In each leg of a walking robot, two servos drive the next link through a yoke that spans the servo. The robot needs twelve of these yokes, 1,200 a year.

Datum: the servo's output axis at its mid-height.
- Drive side: horn face at 20.5 mm, four M2 threads on a 16 mm circle.
- Far side: a fixed plastic pivot, 7.8 mm in diameter, reaching from 19.5 to 22.5 mm, under a 10.5 mm cap.
- The servo's front stays within 16.5 mm of the axis, and its flanks are 16 mm from it. The yoke turns up to 85° each way.
- The next link has four captive M2 nuts on a 16 mm square, centred on the yoke.
- A flat lead, 5 mm wide, must be tied along the yoke.
- Left and right legs have their horns on opposite sides.

The foot brings 13 N along the axis and 1.2 N m across it.

Both ends of the servo must share the 1.2 N m, so the yoke is a channel with two cheeks, 41 mm apart inside: 28 N at each pivot. It is 1.5 mm 5052, laser cut and folded twice.

The two cheeks are identical, each with an 8 mm pivot hole and four 2.2 mm horn holes, so one part serves left and right legs. The web's outer face is 27 mm from the axis. Screw heads inside it then stand about 24 mm out, and still clear the servo's flanks by some 7 mm at 85°.

Each cheek is 24 mm wide with a window of 4.6 × 8 mm near the web. A cable tie passes through it and round the 8 mm bar beside it. If one cheek took all 13 N there, over 22 mm, the stress would be about 48 MPa, well under yield. Two spare 2.2 mm holes are cut in each cheek.

The part in build123d (millimetres):

```python
"""Straight fork."""

import math
from build123d import *

SHEET = 1.5
BEND_R = 1.5
FOLD = BEND_R + SHEET  # from a web's outer face to the flat of its flange
CORNER_R = 1
M2_HOLE = 2.2
SQUARE = 16  # every web is screwed to the next by four M2 on this square
HORN_Z = 20.5
HORN_PCD = 16
FORK_W, FORK_SPAN = 24, 2 * (HORN_Z + SHEET)
STRAIGHT_REACH = 27
ANGLED_SHOULDER = 19
ANGLED_CLOCK = 45
PIVOT_HOLE = 8
WINDOW_L, WINDOW_W, WINDOW_AT = 4.6, 8, 6.9
SPARE_AT = 11
BOTH = (1, -1)
SQUARE_HOLES = [(a * SQUARE / 2, b * SQUARE / 2) for a in BOTH for b in BOTH]


def channel(span, depth):
    """Section of a folded channel: the web's outer face on x = 0, flanges toward +x, span over their outer faces."""
    with BuildSketch() as section:
        with Locations((depth, 0)):
            RectangleRounded(2 * depth, span, FOLD)
            RectangleRounded(2 * (depth - SHEET), span - 2 * SHEET, BEND_R, mode=Mode.SUBTRACT)
        Rectangle(2 * depth, span, mode=Mode.INTERSECT)
    return section.sketch


def cheek(reach, offset, spares):
    """A fork's cheek up to the outer face of its web, with pivot hole, horn holes, window and spare holes."""
    half, root = FORK_W / 2, reach - FOLD
    with BuildSketch() as outline:
        Circle(half)
        if offset:
            corners = [Vector(root, offset - half), Vector(reach - ANGLED_SHOULDER, offset + half)]
            touch = [c.normalized().rotate(Axis.Z, k * math.degrees(math.acos(half / c.length))) * half for c, k in zip(corners, (-1, 1))]
            Polygon((0, 0), touch[0], corners[0], (reach, offset - half), (reach, offset + half), corners[1], touch[1], align=None)
        else:
            Rectangle(reach, FORK_W, align=(Align.MIN, Align.CENTER))
        Circle(PIVOT_HOLE / 2, mode=Mode.SUBTRACT)
        with PolarLocations(HORN_PCD / 2, 4, ANGLED_CLOCK if offset else 0):
            Circle(M2_HOLE / 2, mode=Mode.SUBTRACT)
        with Locations((reach - WINDOW_AT, offset)):
            RectangleRounded(WINDOW_L, WINDOW_W, CORNER_R / 2, mode=Mode.SUBTRACT)
        for spare in spares:
            with Locations(spare):
                Circle(M2_HOLE / 2, mode=Mode.SUBTRACT)
    return outline.sketch


STRAIGHT = (STRAIGHT_REACH, 0, [(STRAIGHT_REACH - SPARE_AT, k * SQUARE / 2) for k in BOTH], M2_HOLE)


def square_holes(d=M2_HOLE):
    with BuildSketch() as holes:
        with Locations(*SQUARE_HOLES):
            Circle(d / 2)
    return holes.sketch


def fork(reach, offset, spares, web_hole):
    """Spans an AX-12 from its horn (4 x M2 on a 16 circle) to its idler bush; both cheeks are alike, so it serves left and right."""
    with BuildPart() as part:
        with BuildSketch(Plane((reach, 0, 0), x_dir=(-1, 0, 0), z_dir=(0, 1, 0))):
            add(channel(FORK_SPAN, reach + FORK_W))
        extrude(amount=offset + FORK_W, both=True)
        extrude(cheek(reach, offset, spares), amount=FORK_SPAN, both=True, mode=Mode.INTERSECT)
        with BuildSketch(Plane.YZ.offset(reach)):
            with Locations((offset, 0)):
                add(square_holes(web_hole))
        extrude(amount=-SHEET, mode=Mode.SUBTRACT)
    return part.part


result = fork(*STRAIGHT)
```
